This conductor carries 400 A, and 22 kA for three cycles, through a 600 V duct section and feeds a 100 A tap. Two serve each section: 4,000 a year.

Measure y from the face panel's edge.

- Joints: bolts at y -90 and 238. Splice plates reach 40 mm to each side of a bolt and form slots for a 6 x 40 mm bar on edge; an empty slot may close to 5.2. Overlap 27 mm at each end. Collars of 20.2 mm surround the bolts.
- Supports: eyes of 7.1 x 41.1 mm, which also take 0.4 mm of insulation all round.
- Tap: two spring leaves, 42 mm long, lap the bar's faces around y 86, down to 35 mm below its top edge. Their 4.2 mm holes lie at y 75 and 97, 20 mm below that edge, and at y 86, 27 mm below.
- Anchor: a key at y 86, 13.5 mm long, stands 2.2 mm above the bar's lower edge. It stops the bar when the joint is slack; leave 1 mm or more each way for heat growth.

Copper ETP of 6 x 40 mm fills the joint's slots and gives 240 mm², so 400 A is 1.7 A/mm². The bar is cut from flat stock, milled and drilled, then silvered for its bolted and riveted contacts.

An overlap of 27 mm at both joints puts the ends at y -77 and 225: 302 mm in all. Each end stops 13 mm from a bolt's axis, clear of the collar's 10.1 mm radius. Both ends are bevelled on both faces, 4 mm long and 2 deep. The 2 mm nose that remains finds its way into a slot that has closed to 5.2.

Three 4.2 mm holes match the spring leaves. Under them a notch of 16 x 2.5 mm takes the anchor's key, with about 1.2 mm of play each way and 0.3 above. The third hole lies over the notch and makes the weakest section: 6 × (40 - 2.5 - 4.2) = 200 mm², still only 2 A/mm². Long edges are rounded to 1 mm, so they don't cut the insulation.

The model, in OpenSCAD:

```openscad
// Bus bar A.

$fn = 96;
eps = 0.1;

BAR_T = 6;
BAR_H = 40;
BAR_R = 1;
BLADE_TIP = -77;
BEVEL_L = 4;
BEVEL_T = 2;
JOINT_Y = 238;
JOINT_REACH = 90;  // from the face panel to the bolt of the section before
BAR_END = JOINT_Y - (JOINT_REACH + BLADE_TIP);
OUTLET_Y = 116;
ROW_Y = 30;  // each row of pockets, from the outlet's middle
JAW_RIVET_PITCH = 22;  // two on the bar's middle line take the leaf's spring force
JAW_RIVET_HOLE = 4.2;
TOE_RIVET_DROP = 7;  // a third, which that force doesn't reach, clamps the toe for the current
JAW_RIVETS = [[-JAW_RIVET_PITCH / 2, 0], [JAW_RIVET_PITCH / 2, 0], [0, -TOE_RIVET_DROP]];
NOTCH_W = 16;  // in the bars' lower edges: 1.2 of play each way for their growth
NOTCH_H = 2.5;

tap_y = OUTLET_Y - ROW_Y;

// Bevel of a corner at the origin, its slope carried on past both faces
module bevel() {
    polygon([
        [-BEVEL_T * (1 + eps), -BEVEL_L * eps],
        [BEVEL_T * eps, -BEVEL_L * eps],
        [BEVEL_T * eps, BEVEL_L * (1 + eps)]
    ]);
}

module end_bevels() {
    linear_extrude(2 * BAR_H, center = true)
        for (side = [0, 1])
            mirror([side, 0]) {
                translate([BAR_T / 2, BLADE_TIP]) bevel();
                translate([BAR_T / 2, BAR_END]) mirror([0, 1]) bevel();
            }
}

module bar() {
    difference() {
        translate([0, BAR_END, 0])
            rotate([90, 0, 0])
                linear_extrude(BAR_END - BLADE_TIP)
                    offset(r = BAR_R)
                        square([BAR_T - 2 * BAR_R, BAR_H - 2 * BAR_R], center = true);

        end_bevels();

        for (p = JAW_RIVETS)
            translate([0, tap_y + p[0], p[1]])
                rotate([90, 0, 90])
                    cylinder(d = JAW_RIVET_HOLE, h = 2 * BAR_T, center = true);

        // Notch for the anchor's key
        translate([0, tap_y, -BAR_H / 2])
            cube([2 * BAR_T, NOTCH_W, 2 * NOTCH_H], center = true);
    }
}

bar();
```
